The long hollow head of a wheelchair's armrest is open on top and needs a lid that carries the arm pad and frames the rider's controls. Measured from the head's front end, its rim is 476 mm long, up to 71 mm wide, and steps up by 32 mm between 174 and 226 mm; a control panel with a body 36 mm wide drops in between 56.5 and 139.5 mm; fixing points for 4 mm screws lie on the centre line at 44, 157, 284 and 416 mm. The pad, 65 mm wide and hollowed for the heads of the two rear screws, is glued on from 238 to 470 mm, and a rider may push down on it with 950 N; below it a metal bar 39 mm wide lies level with the rim as far as 432 mm. Hands, rain and sun reach it, and 4,000 are needed a year.

As far as 432 mm the bar below takes the rider's push, so the lid only passes it on: 950 N over 39 × 194 mm is 0.13 MPa. Beside the bar it spans a narrow gap to the head's rim. A 3.5 mm wall of PC-ABS bridges that, and is pleasanter to touch in frost than metal. Sun makes plain PC-ABS fade and turn brittle, so the grade must be UV-stabilised.

Under the pad's last 38 mm there is no bar, and the lid alone spans the head, which is 58 mm wide and 41 mm long inside there. A palm that puts all 950 N on this end, over 38 × 52 mm, presses with 0.48 MPa. As a plate that rests on all four edges, the lid is then bent to 0.45 × 0.48 × (41 / 3.5)² = 30 MPa, against about 50 MPa at yield. It holds, with a margin of 1.7.

The lid follows the rim's step as one continuous skin, so there is no joint for water where the arm rises. Its 3.5 mm are measured plumb: square to the step's slope the wall is 3.0 mm, and at the upper bend, just ahead of the pad, about 2.4 mm. Its sides lean in slightly toward the top, and every opening points up. The mould therefore opens without side cores. Hands also reach the top edges across the front and rear ends, which would be sharp if the skin simply stopped there. They are rounded to 2 mm, like those along the sides.

The opening for the controls is 40 × 88 mm with 6 mm corners. It leaves 2 mm on each side of the panel's body and 2.5 mm at each end, and at least 15 mm of lid beside it.

Four 4.6 mm holes on the centre line take the screws. The two rear ones lie under the pad's area, so the screws there also hold the lid down where the arm is leaned on.

The model, in CadQuery:

```python
"""Arm deck. x runs to the rider's left from the head's middle, y rearward and z up from the floor; the head's front end lies at y = 46."""

import math
import cadquery as cq

HEAD_RIM, DECK_T = [(20, 779), (220, 789), (272, 821), (532, 824)], 3.5
# (y, half width, length over which the crease is rounded)
HEAD_ROWS = [(46, 26, 0), (54, 35.5, 6), (86, 35.5, 5), (188, 35.5, 3), (197, 35.5, 4),
             (220, 35.5, 10), (272, 35, 14), (492, 32, 10), (522, 22, 0)]
PANEL_Y = (100, 188)
PANEL_SCREWS = (90, 203)
PAD_SCREWS = (330, 462)


def head_rim(y):
    (a, low), (b, high) = next(pair for pair in zip(HEAD_RIM, HEAD_RIM[1:]) if y <= pair[1][0])
    return low + (high - low) * (y - a) / (b - a)


def section(wide, y, rim, lean):
    """The deck's outline across the head, from 2 mm under the rim to its top, with the top corners rounded to 2 mm."""
    draft = math.atan2(0.39, DECK_T + 2)
    leg = 2 * math.tan(math.pi / 4 - draft / 2)
    corner = wide - 0.25
    side = (corner + leg * math.sin(draft), DECK_T - leg * math.cos(draft))
    plane = cq.Plane(origin=(0, y, rim), xDir=(1, 0, 0), normal=(0, -1, lean))
    return (
        cq.Workplane(plane)
        .moveTo(-wide - 0.14, -2)
        .lineTo(wide + 0.14, -2)
        .lineTo(*side)
        .tangentArcPoint((corner - leg, DECK_T), relative=False)
        .lineTo(leg - corner, DECK_T)
        .tangentArcPoint((-side[0], side[1]), relative=False)
        .close()
        .val()
    )


def head_top():
    """A body through the head's rows. Nose and tail are drafted from the rim."""
    last = len(HEAD_ROWS) - 1
    rows = [(wide, y, head_rim(y), ((i < 2) - (i == last)) * math.tan(math.radians(2)))
            for i, (y, wide, _) in enumerate(HEAD_ROWS)]

    def toward(i, j):
        t = HEAD_ROWS[i][2] / math.dist(rows[i][:3], rows[j][:3])
        return tuple(p + (q - p) * t for p, q in zip(rows[i], rows[j]))

    def crease(a, p, b, t):
        """A point on the conic that rounds the corner p from a to b."""
        k, m, n = (1 - t) ** 2, 2 * 0.75 * t * (1 - t), t ** 2
        return tuple((u * k + v * m + w * n) / (k + m + n) for u, v, w in zip(a, p, b))

    bands, start = [], rows[0]
    for i in range(1, last):
        before, after = toward(i, i - 1), toward(i, i + 1)
        bands.append(cq.Solid.makeLoft([section(*start), section(*before)], True))
        bands.append(cq.Solid.makeLoft([section(*crease(before, rows[i], after, n / 8)) for n in range(9)]))
        start = after
    bands.append(cq.Solid.makeLoft([section(*start), section(*rows[last])], True))
    return cq.Workplane(obj=bands[0].fuse(*bands[1:], tol=1e-4).clean())


def under_rim():
    """All that lies under the head's cranked rim."""
    return (
        cq.Workplane("YZ")
        .polyline([(HEAD_RIM[0][0], 600), *HEAD_RIM, (HEAD_RIM[-1][0], 600)])
        .close()
        .extrude(150, both=True)
        .edges(cq.selectors.BoxSelector((-1, 219, 788), (1, 273, 822)))
        .fillet(30)
    )


def end_round(y, k):
    """What rounds the top edge across an end to 2 mm. It keeps about 0.02 off the faces beside that edge, so that only its arc cuts."""
    top, rise = head_rim(y) + DECK_T + 0.02, head_rim(y + k * 3) - head_rim(y)
    return (
        cq.Workplane("YZ")
        .polyline([(y + k * 0.1, top), (y + k * 3, top + rise), (y + k * 3, top + 3),
                   (y - k * 3, top + 3), (y - k * 3, top - 3), (y, top - 3)])
        .close()
        .extrude(40, both=True)
        .edges("|X")
        .edges(cq.selectors.NearestToPointSelector((0, y + k * 0.1, top)))
        .fillet(2)
    )


panel = (
    cq.Workplane("XY", origin=(0, sum(PANEL_Y) / 2, 770))
    .rect(40, PANEL_Y[1] - PANEL_Y[0])
    .extrude(40)
    .edges("|Z")
    .fillet(6)
)
screws = (
    cq.Workplane("XY", origin=(0, 0, 770))
    .pushPoints([(0, y) for y in PANEL_SCREWS + PAD_SCREWS])
    .circle(4.6 / 2)
    .extrude(70)
)

result = (
    head_top()
    .cut(under_rim())
    .cut(end_round(HEAD_ROWS[0][0], 1))
    .cut(end_round(HEAD_ROWS[-1][0], -1))
    .cut(panel)
    .cut(screws)
)
```
